A tool plate with glue valve and barrel rides up and down in front of a fixed cover. This slide links it to the guide behind that cover. Datum: u up and v across from the slide's middle on the rail, w forward from the rail's seat.

- Guide blocks: 32 wide, centred at u ±21.5, faces at w 16, M3 threads on 20 x 25.
- Cover: w 23 to 26, v -21.5 to 55.5. Housing walls reach w 15.
- Tool plate at w 28: 5.5 holes at u ±17.5, v -30 and 64; 4.02 locating holes at u 0.
- Belt back at v 19.65; its 42 mm jaw has a 30 degree slope through v 29, w 16, and M3 threads at u ±13, v 25.5.
- At the top the slide overlaps a pulley by 12.5: 22 across, v 30, face at w 15.
- Buffers, 15 across, at v -15.5, w 13.5; slide length 92.
- Flag holes: u -30 and -16, v 55.
- Load: 63 N at w 67; belt 160 N.
- 300 a year.

The cover leaves only its two sides free, so the slide is a wide plate behind it with a raised cheek at each edge. I mill it from 6061-T6 plate, from both sides.

The plate is 108 mm wide and 6 mm thick, 1 mm ahead of the housing's walls and 1 mm behind the cover. The cheeks are 12 mm wide, stand 3.5 mm off the cover's edges and carry the tool plate 2 mm clear of its front. There the metal is 12 mm thick, enough for through threads of M5, and pressed dowels set the tool plate straight.

The load tips the slide with 63 x 67 / 43 = 98 N at each guide block, which the plate passes on easily.

A recess 2 mm deep at the upper end raises the clearance over the pulley from 1 to 3 mm. Behind the plate a rib backs the belt, and a sloped wall wedges the jaw against it. Two small noses complete the end faces for the buffers.

The part in build123d (millimetres):

```python
"""Z carriage."""

import math
from build123d import *

CLEAR = {3: 3.4, 4: 4.5, 5: 5.5, 8: 9}
COUNTERBORE = {3: 6.5, 4: 8, 5: 10}
SINK = {3: 3.2, 4: 4.3, 5: 5.2}
DOWEL_IN = 6
DOWEL_PRESS = 3.98
RAIL_PITCH = 40
RAIL_END = 25
RAIL_SPARE = 110
BLOCK_W = 32
BLOCK_TOP = 16
BLOCK_HOLES = (20, 25)
BLOCK_U = 21.5
CARRIAGE_L, CARRIAGE_TOP, CARRIAGE_START, OVERRUN = 92, 22, 55, 2  # OVERRUN: from each end of the travel to its buffer
RIB_W, NOSE_T, RECESS, RECESS_U, RECESS_V, RECESS_R = 4, 3, 2, 22, (17, 43), 6.2  # under a carriage; the recess passes over the pulley
BELT_V = 30
BELT_PITCH = 3
TEETH = 20
BELT_BACK = 0.8
PITCH_R = TEETH * BELT_PITCH / (2 * math.pi)
MOTOR_BOLTS = 47.14
IDLER_U = -7
RIB_V = BELT_V - PITCH_R - BELT_BACK  # the rib that the belt's back lies on
WEDGE, WEDGE_V, WEDGE_OUT, RIB_LEAD = 30, 29, 37, 1  # the slope that the jaw rides up on: its angle, root and outer face
JAW_L = 42
JAW_SCREW_U, JAW_SCREW_V, JAW_SCREW_HOLE = 13, 25.5, 3.8  # the hole lets the jaw close
BUFFER_V = -15.5
BUFFER_D = 15
BUFFER_L = 20
FLAG_L = 24
FLAG_HOLE_V = 7
FLAG_HOLE_U = 7
SENSOR_HOLE_U = 6.5
SENSOR_HOLE_V = 3.5
SENSOR_LEAD_U = 24


class Drive:
    """One axis: its travel, how far along it the carriage stands, its belt and the place of its home flag."""

    def __init__(self, travel, stands, belt_teeth, flag_u, flag_v, home_high=False):
        self.travel, self.stands, self.belt_teeth, self.flag_u, self.flag_v = travel, stands, belt_teeth, flag_u, flag_v
        self.rail_l = travel + RAIL_SPARE
        self.rail_holes = [(u, 0) for u in range(RAIL_END, self.rail_l, RAIL_PITCH)]
        self.carriage_u = CARRIAGE_START + stands
        self.span = (belt_teeth - TEETH) * BELT_PITCH / 2
        self.motor_u = IDLER_U + self.span
        self.motor_holes = [(self.motor_u + i * MOTOR_BOLTS / 2, BELT_V + k * MOTOR_BOLTS / 2) for i in (-1, 1) for k in (-1, 1)]
        self.belt_phase = (self.carriage_u - IDLER_U + BELT_PITCH / 2) % BELT_PITCH
        self.ends = [-stands - OVERRUN, travel - stands + OVERRUN]
        self.stops = [Pos(self.carriage_u + end + k * (CARRIAGE_L / 2 + BUFFER_L), BUFFER_V) * Rot(0, 0, 90 + 90 * k) for k, end in zip((-1, 1), self.ends)]
        edge = FLAG_L / 2 - 2
        self.sensor_u = CARRIAGE_START + flag_u + (travel + edge if home_high else -edge)
        self.sensor_holes = [(self.sensor_u + SENSOR_HOLE_U, flag_v + k * SENSOR_HOLE_V) for k in (-1, 1)]
        self.flag_holes = [(flag_u + k * FLAG_HOLE_U, flag_v + FLAG_HOLE_V) for k in (-1, 1)]
        self.lead_hole = (self.sensor_u + SENSOR_LEAD_U, flag_v)


Z_DRIVE = Drive(travel=100, stands=29, belt_teeth=159, flag_u=-23, flag_v=48, home_high=True)
BLOCK_SCREWS = [(b * BLOCK_U + i * BLOCK_HOLES[0] / 2, k * BLOCK_HOLES[1] / 2) for b in (-1, 1) for i in (-1, 1) for k in (-1, 1)]
JAW_SCREWS = [(k * JAW_SCREW_U, JAW_SCREW_V) for k in (-1, 1)]
Y_CHEEK = (60, 70)
Y_CHEEK_TOP = 34
TABLE_DOWELS = [(i * sum(Y_CHEEK) / 2, 0) for i in (-1, 1)]
X_CHEEKS = ((-31, -21), (59, 69))
X_CHEEK_TOP = 44
X_CHEEK_DOWEL_U = -12
X_CHEEK_DOWELS = [(X_CHEEK_DOWEL_U, sum(cheek) / 2) for cheek in X_CHEEKS]
Z_MID_V = 17
Z_CHEEK, Z_CHEEK_TOP = (42, 54), 28
PLATE_SCREW_X, PLATE_SCREW_PITCH = 47, 35
BELOW = (Align.CENTER, Align.CENTER, Align.MAX)


def level(points, z):
    return [(x, y, z) for x, y in points]


def grid(width, depth, about=(0, 0)):
    return [(about[0] + i * width / 2, about[1] + k * depth / 2) for i in (-1, 1) for k in (-1, 1)]


def patch(x, y, mode=Mode.ADD, r=0):
    """A rectangle between two values of each coordinate."""
    with Locations((sum(x) / 2, sum(y) / 2)):
        size = abs(x[1] - x[0]), abs(y[1] - y[0])
        RectangleRounded(*size, r, mode=mode) if r else Rectangle(*size, mode=mode)


def outline(points, radii=None):
    """A face through the points, with the corners rounded that radii names by their number."""
    face = Face(Wire.make_polygon([(x, y, 0) for x, y in points]))
    for k, r in (radii or {}).items():
        face = face.fillet_2d(r, [face.vertices().sort_by_distance((*points[k], 0))[0]])
    return face if face.normal_at().Z > 0 else -face


def drilled(d, depth):
    Cylinder(d / 2, depth, align=BELOW, mode=Mode.SUBTRACT)


def reamed(d, depth):
    """A blind hole for a dowel that goes in so deep, with its drilled core."""
    drilled(d, depth + 0.5)
    drilled(round(d - 0.2, 1), depth + 2)


def counterbored(m, depth, sink=None):
    drilled(CLEAR[m], depth)
    drilled(COUNTERBORE[m], sink or SINK[m])


def wedge_v(w):
    """Where the carriage's slope lies at the height w."""
    return WEDGE_V + (BLOCK_TOP - w) * math.tan(math.radians(WEDGE))


def carriage_lugs():
    """What hangs under a carriage: a nose for each buffer, and the lug that takes the belt."""
    with BuildSketch() as lugs:
        with Locations((0, BUFFER_V)), GridLocations(CARRIAGE_L - NOSE_T, 0, 2, 1):
            Rectangle(NOSE_T, BUFFER_D)
        patch((-JAW_L / 2, JAW_L / 2), (BLOCK_W / 2, WEDGE_OUT))
    return lugs.sketch


def pulley_recess():
    with BuildSketch() as recess:
        patch((RECESS_U, CARRIAGE_L / 2 + 2 * RECESS_R), RECESS_V, r=RECESS_R)
    return recess.sketch


CARRIAGE_DOWELS = {
    "X": level(X_CHEEK_DOWELS, X_CHEEK_TOP),
    "Y": [(y, x, Y_CHEEK_TOP) for x, y in TABLE_DOWELS],
    "Z": [(0, Z_MID_V + k * PLATE_SCREW_X, Z_CHEEK_TOP) for k in (-1, 1)],
}


def machine_carriage(drive):
    """The underside and the holes that all carriages share. The guide blocks lie against one flank of the rib, the belt's back against the other."""
    lead, foot = RIB_LEAD * math.tan(math.radians(WEDGE)), RIB_W + RIB_LEAD
    groove = [(RIB_V - lead, RIB_W), (wedge_v(RIB_W), RIB_W), (WEDGE_V, BLOCK_TOP), (RIB_V, BLOCK_TOP), (RIB_V, foot)]
    lead_in = [(BLOCK_W / 2, RIB_W), (BLOCK_W / 2 + lead, RIB_W), (BLOCK_W / 2, foot)]
    extrude(Plane.XY.offset(RIB_W) * carriage_lugs(), BLOCK_TOP - RIB_W)
    for section in (groove, lead_in):
        extrude(Plane.YZ * outline(section), JAW_L / 2, both=True, mode=Mode.SUBTRACT)
    extrude(Plane.XY.offset(BLOCK_TOP) * pulley_recess(), RECESS, mode=Mode.SUBTRACT)
    with Locations(*level(BLOCK_SCREWS + JAW_SCREWS, CARRIAGE_TOP)):
        counterbored(3, CARRIAGE_TOP - BLOCK_TOP)
    with Locations(*level(JAW_SCREWS, CARRIAGE_TOP)):
        drilled(JAW_SCREW_HOLE, CARRIAGE_TOP - BLOCK_TOP)
    with Locations(*level(drive.flag_holes, CARRIAGE_TOP)):
        drilled(3, CARRIAGE_TOP - BLOCK_TOP)


def z_carriage_section():
    with BuildSketch() as section:
        with Locations((Z_MID_V, 0)):
            patch((-Z_CHEEK[1], Z_CHEEK[1]), (BLOCK_TOP, CARRIAGE_TOP))
            for side in (-1, 1):
                patch((side * Z_CHEEK[0], side * Z_CHEEK[1]), (BLOCK_TOP, Z_CHEEK_TOP))
    return section.sketch


with BuildPart() as carriage:
    extrude(Plane.YZ * z_carriage_section(), CARRIAGE_L / 2, both=True)
    machine_carriage(Z_DRIVE)
    with Locations(*level(grid(PLATE_SCREW_PITCH, 2 * PLATE_SCREW_X, (0, Z_MID_V)), Z_CHEEK_TOP)):
        drilled(5, Z_CHEEK_TOP - BLOCK_TOP)
    with Locations(*CARRIAGE_DOWELS["Z"]):
        reamed(DOWEL_PRESS, DOWEL_IN)

result = carriage.part
```
